A servo motor's rear opening must be closed against dust and water jets, and opened now and then to reset its feedback unit. Datum: the cover's inner face, z outward, centred on the shaft.

Requirements:
- The housing's end face lies at z −1.0; it is about 101 square with corners bevelled by about 12
- A foam gasket 1.5 thick fills that gap, with open notches 6 wide round the screws
- The housing's opening leaves a circle of 88 free round the axis
- M3 threads in the housing at (±47, ±23); screws have 5.5 mm heads on 6 mm serrated washers
- The shaft's tail turns on the axis up to z −2.5
- The motor is black; the cover must match it, and be earthed through its screws
- Room behind: 30 mm
- 2000 a year

A foam gasket can't take screw force, so the cover needs its own stops. Four pads, 5.6 across and 1 high, stand round the screws and land hard on the housing. They squeeze the foam by a third, if the screws are tightened to 1 Nm and no more. That puts about 1.7 kN on a pad's 14 mm², or 120 MPa, and A380 yields near 160.

Pads and holes come straight from the die in A380, so nothing is machined. The holes taper from 3.4 at the pad to 3.9 outside, to leave the core pins. The plate is 3 thick and 101 across, following the housing's bevels, with drafted edges and a rounded outer rim. A ring rib 77 across and 2 mm high reaches into the opening, well outside the shaft's tail.

The cover is painted black, but the washers' seats are masked. There the teeth bite bare metal and carry the earth through the screws. The washers reach 50.0 from the middle, so the rim is rounded by only 0.3: its flat ends at 50.06, and a centred washer seats fully. A rounding of 0.8 would end the flat at 49.6, and the outermost teeth would hang over by 0.4.

The part in build123d (millimetres):

```python
"""Rear cover."""

import math
from build123d import *

CLEARANCE = {3: 3.4, 4: 4.5, 5: 5.5}
SHALLOW_CORE_DRAFT = 3
REAR_BEVEL = 11.5
COVER_W, COVER_T, COVER_LIP, COVER_LIP_D = 101, 3, 2, 77
COVER_SCREW_X = 47
COVER_SCREW_Y = 23
COVER_PAD_D = 5.6
GASKET_GAP = 1
TOP = (Align.CENTER, Align.CENTER, Align.MAX)


def slope(degrees):
    return math.tan(math.radians(degrees))


def four(x, y, middle_y=0):
    return [(x, middle_y + y), (-x, middle_y + y), (-x, middle_y - y), (x, middle_y - y)]


def all_round(quadrant):
    """A whole outline from its first quadrant."""
    half = quadrant + [(-x, y, *r) for x, y, *r in reversed(quadrant)]
    return half + [(x, -y, *r) for x, y, *r in reversed(half)]


def outline(*corners, on=Plane.XY):
    """A closed sketch. A corner's third number rounds it; a negative one chamfers it."""
    with BuildSketch(on) as sketch:
        Polygon(*[corner[:2] for corner in corners], align=None)
        for x, y, size in (corner for corner in corners if len(corner) == 3):
            vertex = sketch.vertices().sort_by_distance((x, y, 0))[0]
            if size > 0:
                fillet(vertex, size)
            else:
                chamfer(vertex, -size)
    return sketch.sketch


def section(*corners):
    """Half of a round piece's section, in (radius, z)."""
    return outline(*corners, on=Plane.XZ)


def gasket_pad(d, stock=0):
    """A drafted pad that hangs from z = 0 through a gasket's gap."""
    with BuildPart() as pad:
        Cone(d / 2 - (GASKET_GAP + stock) * slope(5), d / 2, GASKET_GAP + stock, align=TOP)
    return pad.part


COVER_SCREWS = four(COVER_SCREW_X, COVER_SCREW_Y)


def octagon(half, bevel, radius, roof=0):
    corners = all_round([(half, half - bevel, radius), (half - bevel, half, radius)])
    return [(x - math.copysign(roof, x), y + roof, r) if y == half else (x, y, r) for x, y, r in corners]


lip = COVER_LIP_D / 2
with BuildPart() as cover:
    extrude(outline(*octagon(COVER_W / 2, REAR_BEVEL + 0.3, 3)), COVER_T, taper=SHALLOW_CORE_DRAFT)
    fillet(cover.edges().group_by(Axis.Z)[-1], 0.3)  # small, to leave the washers a full seat
    revolve(section((lip + 1.5, 1), (lip + 1.5, 0), (lip, 0, 0.8), (lip - 0.3, -COVER_LIP, 0.5), (lip - 2.2, -COVER_LIP, 0.5), (lip - 2.5, 0, 0.8),
                    (lip - 4, 0), (lip - 4, 1)), Axis.Z)
    with Locations(*COVER_SCREWS):
        add(gasket_pad(COVER_PAD_D))
        with Locations((0, 0, COVER_T)):
            Cone(CLEARANCE[3] / 2, CLEARANCE[3] / 2 + 0.25, COVER_T + GASKET_GAP, align=TOP, mode=Mode.SUBTRACT)

result = cover.part
```
